Students wire and operate about 2 kg of control gear on this panel, which fills a 400 x 610 mm opening whose edging grips 5 mm of every edge; 40 are needed a year for a dry classroom. From the middle of the opening's lower edge the fittings sit at: emergency stop, 22.3 mm hole (-172, 28); terminal strip, M3 at 277 mm (-10, 74); PLC rail, M3 at 100 mm (0, 189); 199 mm long power supply, M3 on 120 x 80 (-18, 335); three meters with 60 x 30 bodies (-80, 459), (0, 518), (80, 459); breaker with a 36 x 45 nose (-158, 507), its strap held by M3 at 62 mm. Wires must reach PLC, terminals and supply from behind, with mains and 24 V apart. As the metal panel carries mains, it is earthed by an M4 stud of its own, on its back at (150, 115).

All the fittings clip or screw on, so the panel can be one flat sheet with holes. Only the earth stud, a bought part that is not drawn here, is welded to the back by capacitor discharge, which needs no hole. It must be on, and its earth wire connected, before the panel gets mains. The panel is laser-cut from 1.52 mm stainless 304, which needs no paint and stands years of screwdrivers.

The sheet measures 410 x 620 mm: the opening plus the 5 mm that the edging holds all round. Corners have a 2 mm radius.

Openings for meters and breaker are 0.6 mm larger than the bodies, enough to drop them in, and the meters' rims cover the gap. The stop has its standard 22.3 mm hole, and ten 3.4 mm holes take M3 screws.

Five 12 mm holes, sized for rubber grommets, bring wires to the front close to where they end: one at each terminal row of the PLC, one under the terminal strip, and two beside the supply. Those two lie 40 mm apart, one for mains and one for 24 V.

The part in build123d (millimetres):

```python
"""Side panel, with its front up. Heights (y) count from 60 mm below the opening's lower edge."""

from collections import namedtuple
from build123d import *

SIDES = (-1, 1)


def grid(w, h, u=0, v=0):
    return [(u + a * w / 2, v + b * h / 2) for a in SIDES for b in SIDES]


def pair(w, u=0, v=0):
    return [(u + s * w / 2, v) for s in SIDES]


Series = namedtuple("Series", "cell slot lip cavity depth web bore corner screw")
S30 = Series(30, 8.2, 2.2, 16.5, 9, 2.4, 6.8, 2, 8)  # T-slot profile, slot 8
GA16 = 1.52
CLEAR = {3: 3.4, 4: 4.5, 5: 5.5, 6: 6.6, 8: 8.5}
GROMMET_HOLE = 12
WALL_H = 730
MEMBER = 2 * S30.cell
SIDE_BAY = 400
SIDE_PANEL_H = WALL_H - 2 * MEMBER
PANEL_LAP = 5
Layout = namedtuple("Layout", "width height breaker meters supply plc terminals stop")  # across from the bay's middle, and height
SIDE_LAYOUT = Layout(SIDE_BAY, SIDE_PANEL_H, (-158, 567), [(-80, 519), (0, 578), (80, 519)], (-18, 395), (0, 249), (-10, 134), (-172, 88))
METER_BODY_W = 60
METER_BODY_H = 30
CUT_PLAY = 0.6
BREAKER_W = 36
BREAKER_NOSE = 45
STRAP_SCREW = 31
SUPPLY_L = 199
SUPPLY_HOLES = (120, 80)
PLC_L = 130
PLC_W = 90
DIN_HOLES = 100
PORT_U = PLC_L / 2 + 16  # the wires of PLC and terminal strip go through the panel here
TERMINAL_HOLES = 277
STOP_HOLE = 22.3


def panel_ports(layout):
    """Where wires pass through a panel: at the PLC's two rows of terminals, under the terminal strip, and beside a supply on its front, for mains and 24 V apart."""
    ports = [(PORT_U, layout.plc[1] + s * (PLC_W / 2 - 12)) for s in (1, -1)] + [(PORT_U, layout.terminals[1] - 26)]
    return ports + [(layout.supply[0] - SUPPLY_L / 2 - 19, layout.supply[1] + s * 20) for s in (1, -1)] * (layout is SIDE_LAYOUT)


def panel_face(layout):
    with BuildSketch() as face:
        with Locations((0, MEMBER + layout.height / 2)):
            RectangleRounded(layout.width + 2 * PANEL_LAP, layout.height + 2 * PANEL_LAP, 2)
        with Locations(*layout.meters):
            Rectangle(METER_BODY_W + CUT_PLAY, METER_BODY_H + CUT_PLAY, mode=Mode.SUBTRACT)
        with Locations(layout.breaker):
            Rectangle(BREAKER_W + CUT_PLAY, BREAKER_NOSE + CUT_PLAY, mode=Mode.SUBTRACT)
        with Locations(layout.stop):
            Circle(STOP_HOLE / 2, mode=Mode.SUBTRACT)
        with Locations(*panel_ports(layout)):
            Circle(GROMMET_HOLE / 2, mode=Mode.SUBTRACT)
        with Locations(*pair(2 * STRAP_SCREW, *layout.breaker), *grid(*SUPPLY_HOLES, *layout.supply), *pair(DIN_HOLES, *layout.plc), *pair(TERMINAL_HOLES, *layout.terminals)):
            Circle(CLEAR[3] / 2, mode=Mode.SUBTRACT)
    return face.sketch


with BuildPart() as panel:
    extrude(panel_face(SIDE_LAYOUT), GA16)

result = panel.part
```
